A hand lever locks each folding arm of a drone. Its tip comes to rest against the arm's carbon tube, where a small hook in the tip must find a hold.

Datum: the tube's axis; x along the tube, outward from the hinge, with zero at the hook's pivot.

- The tube is 50 mm thick, with a 2 mm wall.
- The shut lever's tip must rest 33.5 mm from the axis, around x = 0.
- The hook is 6 mm wide. Its barb lies 28 to 31 mm from the axis, from x = -4.4 to -0.5, and points outward. Its shank lies behind, toward the hinge.
- From x = -24 to -13 the lever's underside is 31 mm from the axis.
- A 60 N pull at the lever's tip must not open it.
- Outdoors, with vibration. 1200 a year.

The piece needs a saddle that fits the tube and a lip for the hook. I start from an extruded 6061 profile, 14 mm wide with the tube's curve in it, saw it to 46 mm and mill the rest. The curve then costs no machining.

The top stands 8.5 mm off the tube and carries the lever's tip. Under it a 4 mm gap takes the barb, with at least 0.5 mm free on either side. The lip is 2 mm thick and overhangs its post by 4.1 mm, so it covers the barb by 2 mm and clears the shank. With 60 N acting 3 mm from the post, it sees 19 MPa.

The base is 2.5 mm thick, low enough for a rivet's head to pass under the lever. It is bonded to the tube, and a rivet at each end guards against peeling. Anodising separates the aluminium from the carbon.

CAD program (FreeCAD, mm):

```python
"""Catch keeper."""

import FreeCAD as App
import Part
from FreeCAD import Vector

RIVET_HOLE = 3.3
TUBE_D = 50
KEEPER_ENDS = (-22, 24)
KEEPER_W = 14
KEEPER_BASE = 2.5
KEEPER_LIP, KEEPER_POST, KEEPER_GAP, KEEPER_H, KEEPER_RIVETS = -2.6, (1.5, 7), 4, 8.5, (-15, 17)  # the catch hooks under its lip, and the lever rests on its top
X = Vector(1, 0, 0)
Y = Vector(0, 1, 0)


def outline(points, z):
    """A flat face through corners (x, y), at height z."""
    corners = [Vector(x, y, z) for x, y in points]
    return Part.Face(Part.makePolygon(corners + corners[:1]))


def rod(at, way, d, length):
    return Part.makeCylinder(d / 2, length, at, way)


base, (post_from, post_to) = -TUBE_D / 2 - KEEPER_BASE, KEEPER_POST
top, under = -TUBE_D / 2 - KEEPER_H, base - KEEPER_GAP

profile = outline([(KEEPER_ENDS[0], 0), (KEEPER_ENDS[0], base), (post_from, base), (post_from, under), (KEEPER_LIP, under), (KEEPER_LIP, top), (post_to, top), (post_to, base), (KEEPER_ENDS[1], base), (KEEPER_ENDS[1], 0)], -KEEPER_W / 2)
keeper = profile.extrude(Vector(0, 0, KEEPER_W))

# the tube runs past both ends of the keeper
tube = rod(Vector(KEEPER_ENDS[0] - 1, 0, 0), X, TUBE_D, KEEPER_ENDS[1] - KEEPER_ENDS[0] + 2)
keeper = keeper.cut(tube)
keeper = keeper.cut([rod(Vector(x, base, 0), Y, RIVET_HOLE, 2 * KEEPER_BASE) for x in KEEPER_RIVETS])

result = keeper
Part.show(result)
```
